This cover closes the dust bin of a robot vacuum cleaner. The owner takes it off with dusty hands and no tools; 30,000 a year. Heights from the floor and positions from the body's centre, in mm.

- Bin rim: z 51.5, walls 1.5 thick; outline x ±68, front y -38.8 with corners of 34 radius, rear of 82 radius with corners of 15.
- The machine's lid presses on the cover at z 53.
- On each side, at y 0, the bin has a lug 12 wide, with its outer face at x 69 and its lower edge at z 40.
- The owner lifts the bin out of the machine before opening it. While it stands in the machine, the free room beside the lugs reaches out to x 82 and down to z 34, 15 wide there and 25 at z 48.
- A loose filter frame in the bin, with 1 mm felt on top at z 47.5, is to be kept down. It measures 63 x 37, centred at y 56.
- Little air may leak in under the rim.

The lid sets the top at z 53, so the cover is a flat ABS plate 1.5 mm thick. A skirt 3 mm deep fits inside the bin's wall with 0.2 mm to spare. It centres the cover and makes a longer path for leaking air.

One clip on each side hangs down outside the bin, 1.4 mm thick and 10 mm wide, and hooks under the lug. Below the barb it flares out to x 76 as a thumb tab. Pushing up under the tab swings the barb off the lug, which is easy to find by feel. I estimate 4 N for it. A wider yoke stiffens the clip's root, where it would otherwise crack first.

Two short ribs reach down to z 47.2 and press 0.3 mm into the felt, so the filter can't lift.

The barbs would be undercuts, but windows through the plate let the mould reach them from above.

The model, in CadQuery:

```python
"""Bin cover."""

from math import radians, sqrt, tan
import cadquery as cq

DRAFT = 1
FINE_DRAFT = 0.6
LEAD = 0.3
BARB = 0.7
FIRM_RAMP = 0.3
BIN_X = 68
BIN_FRONT = -38.8
BIN_R = 82
BIN_CORNER = 34
BIN_WALL = 1.5
BIN_TOP = 51.5
CLIP_X, CLIP, CLIP_W, LUG_Z, THUMB_X, THUMB_Z = BIN_X + 1.2, 1.4, 10, 40, BIN_X + 8, 35
FILTER_W, FILTER_L, FILTER_Y, FILTER_Z, FILTER_FELT = 60, 34, 56, 45, 1


def pair(body):
    """A body, and its twin on the other side."""
    return body.mirror("YZ", union=True)


def lean(length, draft=DRAFT):
    return abs(length) * tan(radians(draft))


def pad(sketch, root, tip, draft=DRAFT):
    """Extrudes an outline from the height root to the height tip, narrowing by its draft."""
    one = cq.Workplane("XY").placeSketch(sketch).extrude(abs(tip - root), taper=draft)
    if tip < root:
        one = one.mirror("XY")
    return one.translate((0, 0, root))


def block(w, l, root, tip, at=(0, 0), draft=DRAFT):
    return pad(cq.Sketch().rect(w, l), root, tip, draft).translate((*at, 0))


def bin_outline(grow):
    x, front, r = BIN_X + grow, BIN_FRONT - grow, BIN_R + grow
    back = sqrt(r**2 - x**2)
    return (
        cq.Sketch()
        .segment((-x, back), (-x, front))
        .segment((x, front))
        .segment((x, back))
        .arc((x, back), (0, r), (-x, back))
        .assemble()
        .vertices(">Y")
        .fillet(15 + grow)
        .reset()
        .vertices("<Y")
        .fillet(BIN_CORNER + grow)
        .reset()
    )


top = BIN_TOP + BIN_WALL
cover = (
    pad(bin_outline(0), top, BIN_TOP)
    .union(pad(bin_outline(-BIN_WALL - 0.2), BIN_TOP, BIN_TOP - 3))
    .cut(pad(bin_outline(-BIN_WALL - 1.55), BIN_TOP - 3, BIN_TOP))
    .union(pair(block(4, 2 * CLIP_W, top, BIN_TOP, (CLIP_X + CLIP - 2, 0), draft=0)))
)

# Each clip ends in a flared tab: a thumb that pushes up under it swings the barb off its lug
outer, knee, slope, catch = CLIP_X + CLIP, LUG_Z - 1.9, lean(BIN_TOP - LUG_Z, FINE_DRAFT), LUG_Z + 0.05
nose = catch - BARB * FIRM_RAMP
clip = (
    cq.Workplane("XZ")
    .polyline([
        (CLIP_X + slope, BIN_TOP), (outer, BIN_TOP), (outer + slope, knee + 1), (THUMB_X, THUMB_Z + CLIP), (THUMB_X, THUMB_Z), (THUMB_X - 0.5, THUMB_Z),
        (CLIP_X + 0.4, knee), (CLIP_X - BARB, nose - LEAD), (CLIP_X - BARB, nose), (CLIP_X, catch),
    ])
    .close()
    .extrude((CLIP_W + 1) / 2, both=True)
    .intersect(block(2 * THUMB_X + 2, CLIP_W, BIN_TOP, THUMB_Z - 1, draft=FINE_DRAFT))
)
cover = cover.union(pair(clip))

yoke = block(CLIP - slope, 2 * CLIP_W, BIN_TOP, BIN_TOP - 3, ((CLIP_X + slope + outer) / 2, 0), draft=FINE_DRAFT)
cover = cover.union(pair(yoke))  # a yoke stiffens its root
cover = cover.cut(pair(block(CLIP, CLIP_W + 0.4, top, BIN_TOP, (CLIP_X + slope - CLIP / 2, 0), draft=0)))

rib = block(1.5, FILTER_L - 14, BIN_TOP, FILTER_Z + BIN_WALL + 0.7 * FILTER_FELT, (FILTER_W / 2 - 1, FILTER_Y))
cover = cover.union(pair(rib))  # press the filter down

result = cover
```
